A robot's base joint turns more than a full circle, so a fixed stop can't limit it. A loose piece in the base has to be pushed along by a dog on the turning part until it meets a fixed key. 60 a year.

Datum: the joint's axis and the floor of the race.

- Race: outer wall at radius 202, 16 high; floor from radius 185 outward; ceiling 23 above the floor.
- Key: from radius 184 outward, ±10° wide, 12 high.
- Dog: ±6.5° wide, reaches radius 181, from 1 below to 11 above the floor. At joint zero it stands at the key's angle and passes inside the key.
- The gear case turns inside, with radius 160.
- The joint must stop between 186° and 188° either way, against 4,900 N m.
- Greased; it must not climb out.

The piece is an open ring with one inward tooth. The tooth is ±6.5° wide and stands opposite the key, so the dog meets it at 180 − 13 = 167°. The ring's ends are 30° from the key's middle, 20° from its faces, and the joint stops at 187°.

The tooth reaches in to radius 163, 3 clear of the gear case. It meets the dog over 18 × 11 mm: 4,900 / 0.172 = 28.5 kN, or 144 MPa. At the key 25 kN press on 17.6 × 12 mm, 120 MPa. Even S355 bears both.

The ring's outer radius is 201.6. Under load it leans on the race's wall after 0.4 mm, so its slender arc can't bow outward.

The arc beside the tooth needs a stronger steel, though, so the plate is S690QL. There the dog's force runs 15.9 inside the arc's middle, and the wall, which only pushes inward, can't take that bending: 28.5 kN × 15.9 mm = 453 N m on 20 × 17.6² / 6 = 1,033 mm³ is 439 MPa, and the thrust adds 79. The dog bears only on the lowest 11 mm, so its force also runs 4.5 below the plate's middle: 28.5 kN × 4.5 mm = 128 N m on 17.6 × 20² / 6 = 1,173 mm³ adds 109. That makes 627 MPa at the arc's lower inner edge. S355 of this thickness yields at 345 and would bend there; S690QL yields at 690, 1.1 times the stress.

At 20 thick it can rise only 3 before it touches the ceiling, and stays 13 deep in the race. It is a flat profile, laser cut from S690QL plate and blackened.

CAD program (OpenSCAD, mm):

```openscad
// Drag ring.
// Lies greased in the base's race. The dog meets its tooth at 167 degrees either way,
// and drags it until one of its ends meets the key.

$fn = 360;

MAIN_GEAR_FLANGE = 320;  // the joint's reducer; its flange is the gear case's diameter
RACE = 404;
RACE_PLAY = 0.4;
DRAG_RING = 368;
DRAG_THICK = 20;  // plate of S690QL; S355 would yield beside the tooth
DRAG_TRAVEL = 20;
DOG_ANGLE = 6.5;
KEY_ANGLE = 10;

// The part of a ring between two radii and two angles.
module sector(inner, outer, start, end) {
    steps = ceil((end - start) / 360 * $fn);
    angles = [for (i = [0 : steps]) start + (end - start) * i / steps];
    polygon([
        for (a = angles) outer * [cos(a), sin(a)],
        for (i = [steps : -1 : 0]) inner * [cos(angles[i]), sin(angles[i])]
    ]);
}

module drag_ring() {
    gap = KEY_ANGLE + DRAG_TRAVEL;
    linear_extrude(DRAG_THICK)
        union() {
            sector(DRAG_RING / 2, RACE / 2 - RACE_PLAY, gap, 360 - gap);
            rotate(180)
                sector(MAIN_GEAR_FLANGE / 2 + 3, DRAG_RING / 2 + 1, -DOG_ANGLE, DOG_ANGLE);
        }
}

drag_ring();
```
